Please design the load-bearing floor of a 170 g four-rotor aircraft; everything else mounts on it. Datum: flight board centre, x rearward.

- Motors on top at (-40.6, ±54.1) and (40.8, ±53.6) mm: four M2 threads at 90° on a 9 or 12 mm circle, 4 mm shaft clip below.
- Posts on top at (-32.5, ±12.25) and (44.5, ±8.25), held from below by M2 × 6 screws with 3.8 mm heads. They need 3 mm of thread.
- Board: M2 on a 20 mm square, or a 25.5 to 26.5 mm square turned 45°.
- Two upright plates, 1.5 mm thick, at y = ±11.7. Their tabs reach 3 mm down at x = -44.4 to -39.4 and from -50.2 forward. A camera hangs between them; its lower edge needs room at the nose.
- A 15 mm strap passes through the floor at x = ±13.9.

A hard landing puts 50 N upward on one motor; no lasting bend. Every gram counts. Broken edges may not shed fibres. It gets wet. 400 a year.

Fibre laminate would be lightest but sheds, so the plate is aluminium 7075-T6, milled from both sides and anodised. The screws fix 3 mm at the posts.

Each motor pad hangs on two 4.2 mm struts that spread toward the floor, so a knock beside the motor's axis is taken largely by bending, not twist. If the front cross strut carries all 50 N, its weakest section, where the groove starts, sees 50 × 26.1 / 4.06 = 320 MPa, against a yield near 500. A blow on the pad's rim is to be tested.

Pockets from below leave a 0.35 mm skin, 1.5 mm round the central vent, and 0.8 mm walls. Cross-strut roots, spars and 4 mm screw seats stay solid. The motor pads are 2 mm thick, with three double slots that serve both bolt circles. The turned board's side screws land in bosses where the diagonal struts meet. The tab slots are 1.6 mm wide.

CAD program (CadQuery, mm):

```python
"""Bottom plate."""

import math
import cadquery as cq

FLOOR_T = 3.0
CHEEK_T = 1.5  # camera plates
FRONT_POST = (-32.5, 12.25)
REAR_POST = (44.5, 8.25)
EDGE_BREAK = 0.3
CUTTER_R = 0.8  # least inside radius of a routed edge
TIP_R = 0.3  # where two routed curves meet
M2_HOLE = 2.2
FRONT_MOTOR = (-40.6, 54.1)
REAR_MOTOR = (40.8, 53.6)  # 135 from the opposite front motor
STRUT_W = 4.2
BRACE_ANGLES = {FRONT_MOTOR: -43.8, REAR_MOTOR: 44.7}  # diagonal struts, from the x axis
MOTOR_CIRCLES = (9.0, 12.0)  # M2 bolt circles of 12xx to 14xx brushless motors
SHAFT_HOLE = 4.2  # clears the clip on the motor's shaft
LOBE_REACH, LOBE_R, LOBE_TAPER, LOBE_ROOT_R = 8.5, 2.5, 11.0, 3.0
PAD_SHOULDER = [(STRUT_W / 2, -4.6, 5), (LOBE_REACH, -1.7, LOBE_R)]  # from the cross strut to the end lobe
PAD_HEEL, PAD_NECK_ANGLE, PAD_NECK_R = (-LOBE_REACH, -1.0, 3), 70.0, 3.5  # from the inner lobe to the diagonal strut
FRONT_ROOT, REAR_ROOT = (15.5, 7), (13.6, 6)  # where the cross struts leave the floor: y, radius
FRONT_CROTCH, REAR_CROTCH = (15.8, 5.2), (12.8, 5.2)  # the same inside the arms
FRONT_FLANK = [(-30.8, 15.3, 3), (-28.2, 11.8, 3), (-18.6, 11.6, 6), (-15.8, 13.0, 5), (-9.3, 13.4, 4.8)]
REAR_FLANK, REAR_FLANK_ANGLE = (19.0, 10.3, 30), -28.0
APEX_R, FRONT_KNEE_R, REAR_KNEE_R = 1.7, 4.0, 2.7
BOSS_TIP, BOSS_ANGLES, BOSS_ROOT_R = (0, 21.6, 2.6), (25.0, -35.0), 1.7  # between the diagonal struts
BOARD_SQUARE = 20.0  # 20 x 20 flight board and video transmitter, M2
WHOOP_SQUARES = (25.5, 26.5)  # whoop-size flight boards, turned 45 degrees, M2
NOSE_X = -52.9
NOSE_CORNER = (NOSE_X, 15.0, 1.5)
NOSE_BAY = [(-44.0, 0, 9), (NOSE_X, 8.6, 1)]  # room for the camera's lower edge
FLOOR_TAIL = [(47.8, 10.4, 3.4), (47.8, 6.0, 3.4), (42.3, 0, 5)]
FRONT_WINDOW = [(-37.8, 0, 0), (-37.8, 5.2, 2.5), (-22.1, 6.7, 5.7), (-22.1, 0, 0)]
REAR_WINDOW = [(22.2, 0, 0), (22.2, 5.2, 4.6), (28.0, 5.2, 2), (31.4, 6.9, 6), (38.7, 4.9, 5.8), (38.7, 0, 0)]
STRAP_X, STRAP_L, STRAP_W = 13.9, 17.0, 3.0  # slots for a 15 mm strap
LEAD_WINDOW_X, LEAD_WINDOW = 13.1, (13.2, 5.8)  # leaves a web of 0.9 and a full seat for the board's rear screw
VENT_W, VENT_PITCH, VENT_FIRST, VENT_LEAN = 2.1, 3.3, -5.1, 16.0
VENT_RUNS = [(-4.9, 1.2), (-6.8, 4.2), (-4.6, 4.2), (-6.5, 5.2)]  # ends of the four slots, along their lean
VENT_TAIL, VENT_BEND_R, VENT_HOOK = (4.3, -10.4), 5.0, 170.0
CHEEK_Y = 11.7
TAB_X, TAB_L = -41.9, 5.0
TAB_PLAY, TAB_TUCK = 0.1, 0.2  # across the slots; a tab reaches so far into their round ends
TAB_SLOT_W = CHEEK_T + TAB_PLAY
FLOOR_LEAD = 0.3
NOTCH_X = -50.2  # rear face of the camera plates' nose tabs, which lie in open slots
WALL, SKIN = 0.8, 0.35
SEAT_D = 4.0  # stays solid under a screw's head
LEAST_POCKET, LEAST_FLOOR_POCKET = 1.0, 0.2  # mm2 that the cutter's axis sweeps
MOTOR_PAD_T, PAD_STEP = 2.0, 3.0  # the pads are thinned from this far inside the motors' axes
VENT_T = 1.5  # and so is the field of the vent
PAD_WALL = 0.8  # of full depth along a pad's step: it closes the struts' grooves and ties their walls into the pad
ROOT_Y, GROOVE_Y, GROOVE_END_W = 21.0, (28.0, 42.0), 1.7  # a cross strut is solid at its root; its groove widens outward
FRONT_SPAR = [(-47.9, 0), (-47.2, 10.1), (-47.2, 22.0), (-38.0, 22.0), (-33.0, 15.5), (-33.0, 10.5), (-37.0, 9.0),
              (-37.0, 0), (-39.4, 0), (-39.4, 10.1), (-45.5, 10.1), (-46.7, 0)]
REAR_SPAR = [(41.3, 0), (41.3, 6.0), (38.0, 14.0), (38.0, 22.0), (49.0, 22.0), (49.0, 0)]
FLOOR_RIBS = [((3.0, 18.8), (-12.0, 3.0), 1.4), ((-2.5, 19.8), (10.2, 5.0), 1.4),  # ends, width: a diamond between the diagonal struts
              ((-9.4, 21.0), (-4.5, 10.5), WALL), ((8.4, 19.0), (4.5, 11.5), WALL), ((-10.0, 10.0), (-12.5, 14.0), 1.6)]
POSTS = [(x, side * y) for x, y in (FRONT_POST, REAR_POST) for side in (-1, 1)]
MOTORS = [(x, side * y) for x, y in (FRONT_MOTOR, REAR_MOTOR) for side in (-1, 1)]


def rounded(corners):
    """A prism over a closed outline through corners (x, y, radius), with a tangent arc in each corner."""
    arcs = []
    for before, (x, y, radius), after in zip([corners[-1], *corners], corners, [*corners[1:], corners[0]]):
        at = cq.Vector(x, y)
        a, b = (cq.Vector(*before[:2]) - at).normalized(), (cq.Vector(*after[:2]) - at).normalized()
        half = a.getAngle(b) / 2
        if radius:
            back = radius / math.tan(half)
            arcs.append((at + a * back, at + (a + b).normalized() * (radius / math.sin(half) - radius), at + b * back))
        elif a.cross(b).Length > 1e-9:
            arcs.append((at,))
    outline = cq.Workplane().moveTo(arcs[0][0].x, arcs[0][0].y)
    for arc, following in zip(arcs, [*arcs[1:], arcs[0]]):
        if len(arc) == 3:
            outline = outline.threePointArc(*arc[1:])
        if (following[0] - arc[-1]).Length > 1e-6:
            outline = outline.lineTo(following[0].x, following[0].y)
    return outline.close().extrude(FLOOR_T)


def both_sides(half):
    return half + [(x, -y, r) for x, y, r in reversed(half) if y]


def slot(start, end, width):
    """A straight slot between the centres of its round ends."""
    (x0, y0), (x1, y1) = start, end
    angle = math.degrees(math.atan2(y1 - y0, x1 - x0))
    middle = cq.Workplane(origin=((x0 + x1) / 2, (y0 + y1) / 2, 0))
    return middle.slot2D(math.dist(start, end) + width, width, angle).extrude(FLOOR_T)


def four_arcs(a, b, joint):
    """A prism over an outline through (+-a, 0) and (0, +-b) whose arcs meet at joint and its mirror images."""
    return (
        cq.Workplane()
        .moveTo(joint.x, -joint.y)
        .threePointArc((a, 0), (joint.x, joint.y))
        .threePointArc((0, b), (-joint.x, joint.y))
        .threePointArc((-a, 0), (-joint.x, -joint.y))
        .threePointArc((0, -b), (joint.x, -joint.y))
        .close()
        .extrude(FLOOR_T)
    )


def square(side):
    return [(x * side / 2, y * side / 2) for x, y in ((-1, -1), (1, -1), (1, 1), (-1, 1))]


def sharp_corners(body):
    """The upright edges of a prism at which its outline has a kink."""
    corners = []
    for edge in body.edges("|Z").vals():
        a, b = [face.normalAt(edge.Center()) for face in edge.ancestors(body.val(), "Face")]
        if a.cross(b).Length > 0.05:
            corners.append(edge)
    return corners


def meet(p, p_angle, q, q_angle):
    """Where a line through p crosses a line through q; angles from the x axis."""
    a, b = math.radians(p_angle), math.radians(q_angle)
    run = ((q[0] - p[0]) * math.sin(b) - (q[1] - p[1]) * math.cos(b)) / math.sin(b - a)
    return p[0] + run * math.cos(a), p[1] + run * math.sin(a)


def brace_edge(motor, side):
    """A point and the angle of a diagonal strut's outer (1) or inner (-1) edge."""
    (x, y), angle = motor, BRACE_ANGLES[motor]
    return (x, y + side * STRUT_W / 2 / math.cos(math.radians(angle))), angle


def motor_pad(motor):
    """Corners of a three-lobed pad, from its cross strut round to its diagonal strut."""
    taper = math.tan(math.radians(LOBE_TAPER))
    apex = LOBE_REACH - LOBE_R + LOBE_R / math.sin(math.radians(LOBE_TAPER))
    root, cheek = apex * taper / (1 + taper), (apex - LOBE_REACH) * taper
    lobes = [(LOBE_REACH, cheek, LOBE_R), (root, root, LOBE_ROOT_R), (0, apex, LOBE_R), (-root, root, LOBE_ROOT_R), (-LOBE_REACH, cheek, LOBE_R)]
    out = math.copysign(1, motor[0])
    corners = [(motor[0] + out * x, motor[1] + y, r) for x, y, r in (*PAD_SHOULDER, *lobes, PAD_HEEL)]
    return corners + [(*meet(*brace_edge(motor, 1), corners[-1], -out * PAD_NECK_ANGLE), PAD_NECK_R)]


def floor_outline():
    front_boss, rear_boss = ((*meet(*brace_edge(motor, 1), BOSS_TIP, angle), BOSS_ROOT_R) for motor, angle in zip((FRONT_MOTOR, REAR_MOTOR), BOSS_ANGLES))
    return rounded(both_sides([
        *NOSE_BAY, NOSE_CORNER, (FRONT_MOTOR[0] - STRUT_W / 2, *FRONT_ROOT), *motor_pad(FRONT_MOTOR), front_boss, BOSS_TIP,
        rear_boss, *reversed(motor_pad(REAR_MOTOR)), (REAR_MOTOR[0] + STRUT_W / 2, *REAR_ROOT), *FLOOR_TAIL]))


def arm_windows():
    """The four open triangles between the struts."""
    front_x, rear_x = FRONT_MOTOR[0] + STRUT_W / 2, REAR_MOTOR[0] - STRUT_W / 2
    front, rear = brace_edge(FRONT_MOTOR, -1), brace_edge(REAR_MOTOR, -1)
    front_window = rounded([(*meet(*front, (front_x, 0), 90), APEX_R), (front_x, *FRONT_CROTCH), *FRONT_FLANK, (*meet(*front, FRONT_FLANK[-1], 90), FRONT_KNEE_R)])
    rear_window = rounded([(*meet(*rear, (rear_x, 0), 90), APEX_R), (rear_x, *REAR_CROTCH), REAR_FLANK, (*meet(*rear, REAR_FLANK, REAR_FLANK_ANGLE), REAR_KNEE_R)])
    return front_window.union(rear_window).mirror("XZ", union=True)


def vent():
    """Two branched slots that interlock under the flight board."""
    a, b, c, d = ([(VENT_FIRST + k * VENT_PITCH, y) for y in run] for k, run in enumerate(VENT_RUNS))
    bend = cq.Wire.makePolygon([cq.Vector(*point) for point in (a[1], a[0], VENT_TAIL)]).fillet(VENT_BEND_R)
    keel = cq.Workplane(obj=bend).toPending().offset2D(VENT_W / 2).extrude(FLOOR_T)
    turns = [math.radians(angle) for angle in (VENT_HOOK / 2, VENT_HOOK)]
    hook = (
        cq.Workplane()
        .moveTo(*c[0])
        .lineTo(*c[1])
        .threePointArc(*[(b[1][0] + VENT_PITCH * math.cos(turn), b[1][1] + VENT_PITCH * math.sin(turn)) for turn in turns])
        .wire()
        .offset2D(VENT_W / 2)
        .extrude(FLOOR_T)
    )
    slots = keel.union(hook)
    for start, end in (b, (c[0], d[0]), d):
        slots = slots.union(slot(start, end, VENT_W))
    return slots.rotate((0, 0, 0), (0, 0, 1), -VENT_LEAN)


def tab_slots():
    """For each camera plate, one closed slot and one that opens through the nose."""
    return (
        cq.Workplane()
        .pushPoints([(TAB_X, -CHEEK_Y), (TAB_X, CHEEK_Y)])
        .slot2D(TAB_L - 2 * TAB_TUCK + TAB_SLOT_W, TAB_SLOT_W)
        .pushPoints([(NOSE_X, -CHEEK_Y), (NOSE_X, CHEEK_Y)])
        .slot2D(2 * (NOTCH_X - TAB_TUCK - NOSE_X) + TAB_SLOT_W, TAB_SLOT_W)
        .extrude(FLOOR_T)
    )


def tab_leads(lead):
    """Funnels of 45 degrees over the tab slots, down from the top face."""
    return tab_slots().faces(">Z").wires().toPending().offset2D(lead).extrude(-lead, combine=False, taper=45)


def motor_slot():
    """Two screw holes that run into each other, one on each bolt circle."""
    off, r = (MOTOR_CIRCLES[1] - MOTOR_CIRCLES[0]) / 4, M2_HOLE / 2
    waist = cq.Vector(0, math.sqrt((r + TIP_R) ** 2 - off ** 2))
    joint = waist + (cq.Vector(off, 0) - waist).normalized() * TIP_R
    return four_arcs(off + r, waist.y - TIP_R, joint)


def floor_windows():
    near, far = (side / math.sqrt(2) for side in WHOOP_SQUARES)
    straps = cq.Workplane().pushPoints([(-STRAP_X, 0), (STRAP_X, 0)]).slot2D(STRAP_L, STRAP_W, 90).extrude(FLOOR_T)
    leads = cq.Workplane(origin=(LEAD_WINDOW_X, 0, 0)).slot2D(*LEAD_WINDOW, 90).extrude(FLOOR_T)
    whoop = cq.Workplane().polarArray((near + far) / 2, 0, 360, 4).slot2D(far - near + M2_HOLE, M2_HOLE).extrude(FLOOR_T)
    windows = rounded(both_sides(FRONT_WINDOW))
    for window in (rounded(both_sides(REAR_WINDOW)), straps, leads, vent(), whoop):
        windows = windows.union(window)
    windows = windows.newObject(sharp_corners(windows)).fillet(TIP_R)
    screws = motor_slot().val()
    for x, y in MOTORS:
        lobes = cq.Workplane(origin=(x, y, 0)).polarArray(sum(MOTOR_CIRCLES) / 4, 0 if y > 0 else 180, 180, 3)
        windows = windows.union(lobes.eachpoint(lambda loc: screws.moved(loc), True))
    return windows


def offset_wire(wire, distance):
    """A closed wire moved outward."""
    edges = wire.Edges()
    if len(edges) == 1 and edges[0].geomType() == "CIRCLE":
        return cq.Wire.makeCircle(edges[0].radius() + distance, edges[0].arcCenter(), cq.Vector(0, 0, 1))
    return wire.offset2D(distance)[0]


def grown(face, distance):
    """A face that reaches so much farther, outward and into its holes."""
    return cq.Face.makeFromWires(offset_wire(face.outerWire(), distance), [offset_wire(hole, -distance) for hole in face.innerWires()])


def pockets(outline, openings, solid, least=LEAST_POCKET):
    """What a cutter reaches that stays a wall away from the outline and the openings, and clear of the solid places."""
    reach = grown(outline.faces("<Z").val(), -WALL - CUTTER_R)
    for bodies, away in ((openings, WALL), (solid, 0)):
        for face in [face for body in bodies for face in body.faces("<Z").vals()]:
            reach = reach.cut(grown(face, away + CUTTER_R)).clean()
    fields = [grown(face, CUTTER_R) for face in reach.Faces() if face.Area() > least]
    return cq.Workplane().newObject([cq.Solid.extrudeLinear(field, cq.Vector(0, 0, FLOOR_T)) for field in fields])


def discs(d, places):
    return cq.Workplane().pushPoints(places).circle(d / 2).extrude(FLOOR_T)


def left_and_right(*outlines):
    return [rounded([(x, side * y, 0) for x, y in corners]) for corners in outlines for side in (-1, 1)]


def pad_fields(inside):
    """Over the motor pads, from so far inside the motors' axes."""
    reach = LOBE_REACH + LOBE_R
    front, rear = (
        rounded([(x + across, y + along, 2 * CUTTER_R) for across, along in ((-reach, -inside), (reach, -inside), (reach, reach), (-reach, reach))])
        for x, y in (FRONT_MOTOR, REAR_MOTOR))
    return front.union(rear).mirror("XZ", union=True)


def floor_solid():
    """Pads with their cross walls and shoulders, screw seats, the spars that tie the cross struts across the floor, the struts' roots, and the ribs."""
    (near, far), edge = GROOVE_Y, STRUT_W / 2
    root = [(0, ROOT_Y), (edge, ROOT_Y), (edge, far), (edge - WALL, far), (GROOVE_END_W / 2, near), (0, near)]
    roots = [[(x + side * across, y) for across, y in root] for x, _ in (FRONT_MOTOR, REAR_MOTOR) for side in (-1, 1)]
    shoulders = [[(x + math.copysign(across, x), along) for across, along in ((edge - WALL, far), (LOBE_REACH, far), (LOBE_REACH, y), (edge - WALL, y))]
                 for x, y in (FRONT_MOTOR, REAR_MOTOR)]
    ribs = [slot((x0, side * y0), (x1, side * y1), width) for (x0, y0), (x1, y1), width in FLOOR_RIBS for side in (-1, 1)]
    return [pad_fields(PAD_STEP + PAD_WALL), discs(SEAT_D, POSTS + square(BOARD_SQUARE)), *left_and_right(FRONT_SPAR, REAR_SPAR, *roots, *shoulders), *ribs]


def floor_pockets():
    return pockets(floor_outline(), [arm_windows(), floor_windows(), tab_slots(), discs(SHAFT_HOLE, MOTORS)], floor_solid(), LEAST_FLOOR_POCKET)


def vent_field():
    """All that lies inside the diamond of ribs."""
    slots = floor_windows().solids().filter(lambda s: math.hypot(s.Center().x, s.Center().y) > BOARD_SQUARE / 2)
    fields = pockets(floor_outline(), [arm_windows(), slots], floor_solid()).vals()
    middle = cq.Vertex.makeVertex(0, 0, 0)
    return cq.Workplane(obj=min(fields, key=lambda field: field.distance(middle)))


plate = floor_outline().cut(arm_windows()).faces(">Z").edges().chamfer(EDGE_BREAK)
plate = plate.cut(floor_windows())
plate = plate.cut(tab_slots())  # the closed ones and those open at the nose
plate = plate.cut(tab_leads(FLOOR_LEAD))
for field, left in ((vent_field(), VENT_T), (floor_pockets(), SKIN), (pad_fields(PAD_STEP), MOTOR_PAD_T)):
    plate = plate.cut(field.translate((0, 0, -left)))
plate = plate.cut(discs(SHAFT_HOLE, MOTORS))
plate = plate.cut(discs(M2_HOLE, POSTS + square(BOARD_SQUARE)))

result = plate
```
